On top of a robot's wrist sits a round keypad, and this is its visible face and frame. Heights count from the wrist's top. The wrist's two halves close round it: their opening is 68.4 mm across, with a groove of 71.3 mm from −5 to −3 below it, and a 20.3 mm wide notch at the front shows which way it faces. A rubber key mat, 63 mm across, has its web from −1.3 to −2.5. Through it rise a round pad of 30 mm diameter and four keys between 18 and 29 mm from the centre, parted by 9 mm gaps on the diagonals. A circuit board lies against −6, with 2.4 mm holes at 45° on a 50 mm circle, and the mat's web has 5.4 mm holes above them; 2.2 mm tapping screws reach 4.9 mm beyond the board. It gets thumbs, knocks and cleaning, indoors, and 2,000 are needed yearly.

Mat and board hang from this part, so it works as a lid with a skirt and is fixed without screws from outside. A 71 mm brim, 1.8 mm thick, lies in the wrist's groove and is trapped when the halves close. A 20 mm tongue fills the front notch and stops the disc from turning. The groove is 2 mm high, which leaves 0.1 mm at each face of the brim, and the tongue's underside clears the notch's floor by as much. A brim of the full 2 mm would have next to no play in height, and a thick brim or a tight groove could keep the halves from closing. Where the tongue crosses the brim the two stay joined, as a slot between them could not be drawn.

The top is 2.5 mm thick and presses on the mat's web. Its openings leave 0.3 mm round every key, so none sticks. Between the keys run four spokes of 8.4 mm, and under each a boss goes down to the board. The screw holes in them end 1.7 mm below the visible face.

It is moulded in PC-ABS, which is tough against knocks, and everything draws along the axis. The gate lies on a small flat of the brim, where its stub stays clear of the groove.

The part in FreeCAD (millimetres):

```python
"""Keypad disc."""

import math
import FreeCAD as App
import Part
from FreeCAD import Vector

DRAFT = 1.5
GATE_RELIEF = 0.6
KEYPAD_R, KEYPAD_BRIM, KEYPAD_TOP, KEYPAD_UNDER = 34, 35.5, 1.2, -1.3
KEYPAD_BRIM_LOW, KEYPAD_BRIM_HIGH, KEYPAD_TONGUE = -5, -3, 20  # the groove's two faces, and the tongue's width
BRIM_PLAY = 0.1  # at each face of the brim, and under the tongue
KEY_INNER = 18
KEY_OUTER = 29
KEY_GAP = 9
PAD_R = 15
KEYMAT_R = 31.5
KEYPAD_BOARD_TOP = -6
KEYPAD_SCREW_R = 25
KEYPAD_BOSS_R = 2.4


def spun(points):
    """The solid of a profile about the z axis."""
    corners = [Vector(r, 0, z) for r, z in points]
    face = Part.Face(Part.makePolygon(corners + corners[:1]))
    return face.revolve(Vector(0, 0, 0), Vector(0, 0, 1), 360)


def oblong(length, width, at, high):
    """A rectangle about a point, at a height."""
    corners = [Vector(at[0] + u * length / 2, at[1] + v * width / 2, high) for u, v in ((-1, -1), (1, -1), (1, 1), (-1, 1))]
    return Part.makePolygon(corners + corners[:1])


def taper(length, degrees=DRAFT):
    return abs(length) * math.tan(math.radians(degrees))


def peg(radius, tip, root, x, y, draft=DRAFT):
    """A drafted boss or core pin along z, with that radius at its tip."""
    return Part.makeCone(radius, radius + taper(root - tip, draft), abs(root - tip), Vector(x, y, tip), Vector(0, 0, root - tip))


def circle_of(radius, count, start=0):
    """Evenly spaced points on a circle."""
    return [polar(radius, start + 360 * k / count) for k in range(count)]


def polar(radius, degrees):
    return radius * math.cos(math.radians(degrees)), radius * math.sin(math.radians(degrees))


KEYPAD_SCREWS = circle_of(KEYPAD_SCREW_R, 4, 45)


def key_shapes(grow, high, height):
    """Four keys round the direction pad."""
    base = Vector(0, 0, high)
    keys = Part.makeCylinder(KEY_OUTER + grow, height, base)
    keys = keys.cut(Part.makeCylinder(KEY_INNER - grow, height, base))
    gap = KEY_GAP - 2 * grow
    for turn in (45, -45):
        bar = Part.makeBox(80, gap, height, Vector(-40, -gap / 2, high))
        bar.rotate(Vector(0, 0, 0), Vector(0, 0, 1), turn)
        keys = keys.cut(bar)
    shapes = []
    for key in keys.removeSplitter().Solids:
        corners = [e for e in key.Edges if e.BoundBox.ZLength > height / 2 and abs(e.CenterOfMass.y) > 1]
        shapes.append(key.makeFillet(2, corners))
    shapes.append(Part.makeCylinder(PAD_R + grow, height, base))
    return shapes


inner = KEYMAT_R + 0.4
low, high, under = KEYPAD_BRIM_LOW + BRIM_PLAY, KEYPAD_BRIM_HIGH - BRIM_PLAY, KEYPAD_BRIM_HIGH + BRIM_PLAY  # the brim's faces, and the tongue's underside

top = [(KEYPAD_BRIM, high), (KEYPAD_R, high), (KEYPAD_R - 0.15, KEYPAD_TOP), (0, KEYPAD_TOP)]
disc = spun([(0, KEYPAD_UNDER), (inner, KEYPAD_UNDER), (inner + 0.15, low), (KEYPAD_BRIM, low), *top])
rim = [e for e in disc.Edges if isinstance(e.Curve, Part.Circle) and abs(e.CenterOfMass.z - KEYPAD_TOP) < 0.001]
disc = disc.makeFillet(0.8, rim)

# the tongue droops over the wrist's front and keys the disc; its root reaches down to the brim
tongue = spun([(inner + 1, high), (KEYPAD_BRIM, high), (KEYPAD_BRIM, under), (39, under), (38.9, -1), (inner + 1, KEYPAD_TOP - 0.1)])
sides = Part.makeLoft([oblong(30, KEYPAD_TONGUE, (35, 0), high), oblong(30 - 0.3, KEYPAD_TONGUE - 0.3, (35, 0), 2)], True, True)
disc = disc.fuse(tongue.common(sides)).removeSplitter()

# a flat on the brim for the gate
disc = disc.cut(Part.makeBox(10, 80, 20, Vector(GATE_RELIEF - KEYPAD_BRIM - 10, -40, -10)))
disc = disc.cut(key_shapes(0.3, KEYPAD_UNDER, 5))
disc = disc.fuse([peg(KEYPAD_BOSS_R, KEYPAD_BOARD_TOP, KEYPAD_UNDER, x, y) for x, y in KEYPAD_SCREWS])
disc = disc.cut([peg(0.8, KEYPAD_BOARD_TOP + 5.5, KEYPAD_BOARD_TOP, x, y, 0.7) for x, y in KEYPAD_SCREWS])

result = disc.removeSplitter()
Part.show(result)
```
